This part guides and backs the end stop of a robot's turning base.

- Datum: the flat top of an iron housing, at the middle of the slide. The housing has twelve M6 threads, 20 mm either side of the slide line and at ±36, ±80 and ±96 mm along it. Its top ends 114 mm either side of the middle, along the slide.
- The sliding dog has a foot 31 wide, 40 long and 9.8 high. Above it is a body 24 wide, up to 20 mm, then a head 42 × 14 that starts at 22.5 mm. It must stay captive.
- The dog is bored through along the slide, and passes over the end of a buffer rod. It moves 48 mm freely each way, then is driven 60 mm more over the rod, which its bore squeezes thinner.
- Two rods, 15.875 mm in diameter and 78.6 mm long, lie on the slide line 10 mm up. Each has an M4 thread in its outer end.
- A hit gives about 40 kN along the slide, applied about 29 mm up.
- A finger sweeps past 22 mm above the datum. A round cover stands 29 mm to one side of the slide line.
- Dust and spray; 100 a year.

Travel sets the length. From the middle, 48 mm free, 60 mm of stroke and 20 mm of half a dog make 128 mm. With a 12 mm end wall behind each rod the block is 280 mm long.

It is milled from C45 steel and blackened. A 31.4 mm slot from below takes the foot, and a 24.6 mm slot from above takes the body. The lips between them are 10 mm thick and hold the dog down when the high blow tips it. A 43 × 15 mm gate in the middle lets the block go on over the dog's head, but the 40 mm foot can't follow.

At 20 mm high the block clears the finger by 2 mm. Twelve sunk M6 screws share the push of 40 kN, about 3.3 kN each. Their holes leave only 1.0 mm to the foot slot. That is the weak spot, so the guide is renewed after a hit.

The blow also lifts the lips. It acts 19 mm above the rod, so over a 40 mm foot it lifts with 40 × 19 / 40 = 19 kN. Early in the stroke that hangs mostly on the two screws at 36 mm, 9.5 kN each. The lips pull 13 mm from the block's edge and the screws hold 7 mm from it, so each can see 9.5 × 13 / 7 = 18 kN. At the end of the stroke the foot has only 26 mm of housing under it and lifts with 29 kN, but four screws share that. An M6 screw of class 10.9 yields at about 19 kN, so no lower class will do, and the screws are renewed with the guide.

The model, in OpenSCAD:

```openscad
// Stop guide.

$fn = 96;
eps = 0.01;

CLEARANCE_4 = 4.5;
CLEARANCE_6 = 6.6;
HEAD_6 = 10;
DOG_FOOT = [31, 40, 9.8];
DOG_BODY = [24, 20];
DOG_LUG = [42, 14, 36];
GUIDE = [54, 280, 20];  // long enough for the dog's free travel and a buffer's stroke each way
GUIDE_END = 12;
GUIDE_CORNER = 20;
GUIDE_SLOT = GUIDE[1] - 2 * GUIDE_END;
POCKET_CORNER = 3.5;

module rounded_plate(length, width, thickness, corner) {
    linear_extrude(thickness)
        offset(r = corner)
            square([length - 2 * corner, width - 2 * corner], center = true);
}

// Clearance hole for a cap screw, down through depth from z = 0, counterbored if sunk.
module passing(d, depth, head = 0, sunk = 0) {
    translate([0, 0, -depth - eps])
        cylinder(d = d, h = depth + 2 * eps);
    if (sunk > 0)
        translate([0, 0, -sunk])
            cylinder(d = head, h = sunk + eps);
}

difference() {
    // A plate with round corners that stands on z = 0
    rounded_plate(GUIDE[0], GUIDE[1], GUIDE[2], GUIDE_CORNER);

    // foot slot: its ends back the buffers
    translate([0, 0, -eps])
        rounded_plate(DOG_FOOT[0] + 0.4, GUIDE_SLOT, DOG_FOOT[2] + 0.2 + eps, POCKET_CORNER);

    // dog slot
    translate([0, 0, DOG_FOOT[2]])
        rounded_plate(DOG_BODY[0] + 0.6, GUIDE_SLOT, GUIDE[2] - DOG_FOOT[2] + eps, POCKET_CORNER);

    // lug gate: the guide goes on over the lug here; the foot is too long to follow
    translate([0, 0, -0.5])
        rounded_plate(DOG_LUG[0] + 1, DOG_LUG[1] + 1, GUIDE[2] + 0.5 + eps, POCKET_CORNER);

    // screws
    for (span = [72, 160, 192], i = [-1, 1], j = [-1, 1])
        translate([i * 40 / 2, j * span / 2, GUIDE[2]])
            passing(CLEARANCE_6, GUIDE[2], HEAD_6 + 1, 6);

    // end screws
    for (side = [-1, 1])
        translate([0, side * GUIDE[1] / 2, GUIDE[2] / 2])
            rotate([-side * 90, 0, 0])
                passing(CLEARANCE_4, GUIDE_END);
}
```
